A robot's cable hose has to pass from the lower arm to the forearm without being caught between them, so it needs a holding point out to the side. We want the bracket that carries it, fixed under the hose tray on the forearm. The tray is 3 mm steel sheet and reaches 212 mm to each side of its centre line. A casting that supports the tray lies under it, from the centre line out to 56 mm on this side, and two M10 × 20 screws hold the tray down on it, 28 mm off the centre line. The hose is held in a split plastic clamp, 50 mm wide and 110 mm high, whose middle must hang 300 mm from the centre line. Two M8 × 120 screws, 94 mm apart, pass up through the clamp. Allow 300 N in any direction, and coolant. 300 a year.

A flat plate does the job. It is 112 mm wide, and runs from the tray's centre line out to 325 mm. It starts between the tray and the support casting and ends flush with the clamp.

It overlaps the tray by 212 mm, which gives long weld seams on the thin sheet. S235 is easily welded to it.

The screws settle the thickness. After 110 mm of clamp, 10 mm of thread is left, so the plate is 12 mm thick and tapped right through, and no nuts are needed on top. The plate itself is strong enough: 300 N at 88 mm beyond the tray's edge bends a 112 × 12 mm section with about 10 MPa.

The tray is not. If the plate stops short of the casting, the 3 mm sheet between them carries the load alone, at a lever of 244 mm: 73 N m on a strip 112 mm wide gives about 440 MPa, and such sheet yields at 280 MPa at most. So the plate runs on over the casting, and the tray's two screws clamp it there through 11 mm holes. At the casting's edge it takes the 73 N m with 27 MPa.

The casting's designer is asked to mill its top 12 mm lower under the plate, and to sink its two M10 threads as much deeper. The screws become M10 × 30: after 3 mm of tray and 12 mm of plate, 15 mm goes into the casting.

The blank is laser-cut with 6 mm corners and the two 11 mm holes, which are lined up with the tray's for welding. Its two M8 holes are tapped in a jig, and it is painted after welding.

The part in build123d (millimetres):

```python
"""Outrigger."""

import math
from typing import NamedTuple
from build123d import *

class Holes(NamedTuple):
    """Equal holes at spots of a face, whose normal points out of the metal."""
    face: Plane
    spots: list
    d: float
    depth: float
    pitch: float = 0  # tapped, if given
    through: bool = False
    sink: tuple = ()  # counterbore: diameter, depth, and how far above the face it begins
    reamed: bool = False
    pointed: bool = False  # it ends in the drill's cone


class Seat(NamedTuple):
    """A machined ring between two diameters, from over a face to a depth under it; a groove, if it begins under the face."""
    face: Plane
    d: float
    inner: float
    depth: float = 0
    over: float = 5
    fit: bool = False  # H7, with a lead-in
    spots: tuple = ((0, 0),)


class Flat(NamedTuple):
    """A face that is machined within an outline."""
    face: Plane
    outline: list
    over: float = 5


class Notch(NamedTuple):
    """A V of 90 degrees that runs along x of a face."""
    face: Plane
    length: float = 10
    depth: float = 2


X, Y, Z = Vector(1, 0, 0), Vector(0, 1, 0), Vector(0, 0, 1)


def face(origin, out, across=None):
    return Plane(origin, x_dir=across or (Y if abs(Vector(out).X) > 0.99 else X), z_dir=out)


def grid(xs, ys):
    return [(x, y) for x in xs for y in ys]


def oblong(x0, x1, y0, y1):
    return [(x0, y0), (x1, y0), (x1, y1), (x0, y1)]


PITCH = {3: 0.5, 4: 0.7, 5: 0.8, 6: 1, 8: 1.25, 10: 1.5, 12: 1.75, 16: 2, 20: 2.5, 24: 3}  # ISO 261 coarse
LEAD_IN = 0.5


def tapped(on, spots, thread, depth, through=False):
    return Holes(on, spots, thread, depth, PITCH[thread], through)


CLAMP_W = 50
CLAMP_SPOTS = grid((-47, 47), [0])
OUTRIGGER_CLAMP = -300
OUTRIGGER_T = 12
OUTRIGGER = oblong(-56, 56, OUTRIGGER_CLAMP - CLAMP_W / 2, 0)  # from the tray's centre line, so that it lies on the casting
OUTRIGGER_HOLES = tapped(Plane.XY.offset(OUTRIGGER_T), [(x, OUTRIGGER_CLAMP) for x, _ in CLAMP_SPOTS], 8, OUTRIGGER_T, True)
TRAY_SCREW_HOLES = Holes(Plane.XY.offset(OUTRIGGER_T), grid((-14, 30), [-28]), 11, OUTRIGGER_T, through=True)  # the tray's M10 screws pass here into the casting


def outline(corners, radius=0):
    """A sketch through corners, rounded by a radius."""
    turning = sum(a[0] * b[1] - a[1] * b[0] for a, b in zip(corners, [*corners[1:], corners[0]]))
    shape = Face(Wire.make_polygon(corners if turning > 0 else corners[::-1]))
    return shape.fillet_2d(radius, shape.vertices()) if radius else shape


def prism(on, sketch, height):
    return Solid.extrude(on * sketch, on.z_dir * height)


def spun(on, profile, radius=0):
    """A profile of (radius, height) revolved about a face's normal."""
    shape = outline(profile)
    if radius:
        shape = shape.fillet_2d(radius, [v for v in shape.vertices() if v.X > 0])
    return on * Solid.revolve(Plane.XZ * shape, 360, Axis.Z)


def rod(on, d, start, end, at=(0, 0)):
    return Solid.make_cylinder(d / 2, end - start, Plane(on.from_local_coords((*at, start)), on.x_dir, on.z_dir))


def sleeve(on, d, bore, start, end, at=(0, 0)):
    return rod(on, d, start, end, at).cut(rod(on, bore, start, end, at)) if bore else rod(on, d, start, end, at)


def tap_drill(holes):
    return round(holes.d - holes.pitch + 0.01, 1)


def drilled_depth(holes):
    return holes.depth + (0 if holes.through else 2 * holes.pitch)


def lead_in(seat):
    """The height of a seat's mouth over its face, and the width and depth of the chamfer there."""
    width = LEAD_IN * (2 if seat.depth > 12 else 1)
    return 0 if seat.depth else seat.over, width, width * math.sqrt(3)


def swept(cut):
    """What a seat, flat, notch or pattern of holes takes away."""
    if isinstance(cut, Flat):
        return [prism(cut.face, outline(cut.outline, 9), cut.over)]
    if isinstance(cut, Notch):
        mouth = Face(Wire([Edge.make_line((-cut.length / 2, 0), (cut.length / 2, 0))]).offset_2d(cut.depth + 1))
        return [cut.face * Solid.extrude_taper(face((0, 0, 1), -Z) * mouth, -Z * (cut.depth + 0.9), 45)]
    if isinstance(cut, Seat) and not cut.fit:
        return [sleeve(cut.face, cut.d, cut.inner, -cut.depth, cut.over, at) for at in cut.spots]
    if isinstance(cut, Seat):
        (mouth, width, depth), r = lead_in(cut), cut.d / 2
        top = [(r + 1.5 * width, mouth + depth / 2), (cut.inner / 2, mouth + depth / 2)]
        hole = spun(Plane.XY, [(cut.inner / 2, -cut.depth), (r, -cut.depth), (r, mouth - depth), *top])
    else:
        end = cut.depth + cut.through
        steps = [(cut.sink[0] / 2, cut.sink[2]), (cut.sink[0] / 2, -cut.sink[1]), (cut.d / 2, -cut.sink[1])] if cut.sink else [(cut.d / 2, 0.5)]
        steps.append((cut.d / 2, -end))
        if cut.pitch and not cut.through:
            steps += [(tap_drill(cut) / 2, -end), (tap_drill(cut) / 2, -drilled_depth(cut))]
        hole = spun(Plane.XY, [(0, steps[0][1]), *steps, (0, steps[-1][1] - 0.3 * cut.d * cut.pointed)])
    return [cut.face.location * Pos(at) * hole for at in cut.spots]


def machine(cuts):
    """Takes them off the part that is being built."""
    for cut in cuts:
        add(swept(cut), mode=Mode.SUBTRACT)


corners = OUTRIGGER
thickness = OUTRIGGER_T
cuts = [OUTRIGGER_HOLES, TRAY_SCREW_HOLES]
radius = 6

with BuildPart() as piece:
    extrude(outline(corners, radius), thickness)
    machine(cuts)

result = piece.part
```
